The ball nut of a router's table drive hangs under the table in a cast bracket. Castings and guides add up differently on every machine, so the gap between bracket and table is measured at assembly, and something must fill it exactly. Its nominal height is 5.6 mm.

The bracket's base is 166 mm wide and 148 long. From the middle of its front edge, four M12 screws pass at x ±65, 28 and 136 mm back, and two 8 mm dowels at x ±65, 82 mm back. The dowels locate bracket to table directly. The screw's axis is 103 mm below the table's seat and its thrust peaks at 12.7 kN either way, so the joint must not rock. It is dry and sheltered there. One goes into each of 120 machines a year.

The gap differs from machine to machine, so the filler must be easy to bring to size: a flat plate of S235, laser cut and then ground to the height measured. At 5.6 mm nominal it is thick enough to lie flat on the grinder. Grinding only takes height off, so the blank must start thicker than the gap: it is cut from 6 mm plate, which has 0.4 mm to lose at the nominal height. Where the gap measured is too large for both faces of that blank to clean up, it is cut from 8 mm plate instead.

It covers the bracket's whole base, 166 x 148 mm, with corners of 3 mm. The thrust acts 103 mm below the table and tips the joint with 12.7 x 0.103 = 1.3 kN m, so I want support out to every edge, which loose washers at the screws would not give.

The screw holes are 13.5 mm. The rear pair lies 12 mm from the edge, which leaves 5 mm of steel. The dowel holes are 9 mm for 8 mm pins: the plate only sets height, and must not fight the dowels for position. It stays bare, since paint or plating would alter the ground height.

CAD program (OpenSCAD, mm):

```openscad
// Y shim.

$fn = 96;

eps = 0.01;

CLEARANCE = 13.5;  // M12
SHIM_T = 5.6;

// base of the nut bracket
half = 83;
length = 148;

// bolts: half spacing, places along the screw
bolt_half = 65;
places = [28, 136];

SHIM_CORNER = 3;
SHIM_DOWEL_HOLE = 9;

module rounded_plate() {
    linear_extrude(SHIM_T)
        translate([-half, 0])
            offset(r = SHIM_CORNER)
                offset(delta = -SHIM_CORNER)
                    square([2 * half, length]);
}

module hole(d) {
    translate([0, 0, -eps])
        cylinder(d = d, h = SHIM_T + 2 * eps);
}

difference() {
    rounded_plate();
    for (x = [-bolt_half, bolt_half]) {
        for (y = places)
            translate([x, y, 0])
                hole(CLEARANCE);
        translate([x, (places[0] + places[1]) / 2, 0])
            hole(SHIM_DOWEL_HOLE);
    }
}
```
